A whirling tail-rotor blade tries to turn itself to flat pitch, and its servo must hold against that all the time. Masses set off to the sides of the blade's plane pull the other way. Design that mass.

- The blade seeks flat pitch with about 0.8 N m per radian at 6,250 rpm. Cancel at least two thirds of that, but not all.
- An M3 x 40 bolt holds the blade, 44 mm from the shaft's axis. It runs square to the blade's plane, through a grip 17 mm thick.
- One mass goes on each side of the grip, under the bolt's head and under its 4 mm nut.
- The grip ends 6 mm outboard of the bolt; stay within that.
- Spray and washing.

Each machine has two blades and so takes four: 400 a year.

What counts is mass times the square of its distance from the blade's plane, so the piece should be dense and stand out along the bolt. A plain stainless ring does both, and 303 turns freely and needs no coating.

It is 10 across, within the 6 mm to the grip's end, with a 3.1 bore and 8 long. It weighs 4.5 g, centred 8.5 + 4 = 12.5 mm from the plane. Two of them give 2 × 0.0045 × 0.0125² × 654² = 0.6 N m per radian, three quarters of what the blade asks. The blade still seeks flat pitch gently.

The length also suits the bolt: 17 + 2 × 8 + 4 = 37 mm, which leaves 3 mm of thread beyond the nut. Each ring pulls outward with about 85 N, so its end faces are flat and are clamped hard against the grip.

The part in build123d (millimetres):

```python
"""Tail weight. One on each end of a blade's bolt; they cancel three quarters of the moment with which the whirling blade seeks flat pitch."""

from build123d import *

TAIL_WEIGHT = (10, 8)


def outline(points, plane=Plane.XY, radius=0):
    """A closed outline on a plane, with its corners rounded."""
    twice_area = sum(a[0] * b[1] - a[1] * b[0] for a, b in zip(points, [*points[1:], points[0]]))
    with BuildSketch(plane) as sketch:
        Polygon(*(points if twice_area > 0 else points[::-1]), align=None)
        if radius:
            fillet(sketch.vertices(), radius)
    return sketch.sketch


def turned(points, mode=Mode.ADD):
    """Revolves a half section (radius, z) about z."""
    return revolve(outline(points, Plane.XZ), Axis.Z, mode=mode)


def sleeve(outer, inner, z0, z1, edge=0):
    """A ring or rod along z, its outer edges broken."""
    r = outer / 2
    rim = [(r - edge, z0), (r, z0 + edge), (r, z1 - edge), (r - edge, z1)] if edge else [(r, z0), (r, z1)]
    turned([(inner / 2, z0), *rim, (inner / 2, z1)])


with BuildPart() as weight:
    sleeve(TAIL_WEIGHT[0], 3.1, 0, TAIL_WEIGHT[1])

result = weight.part
```
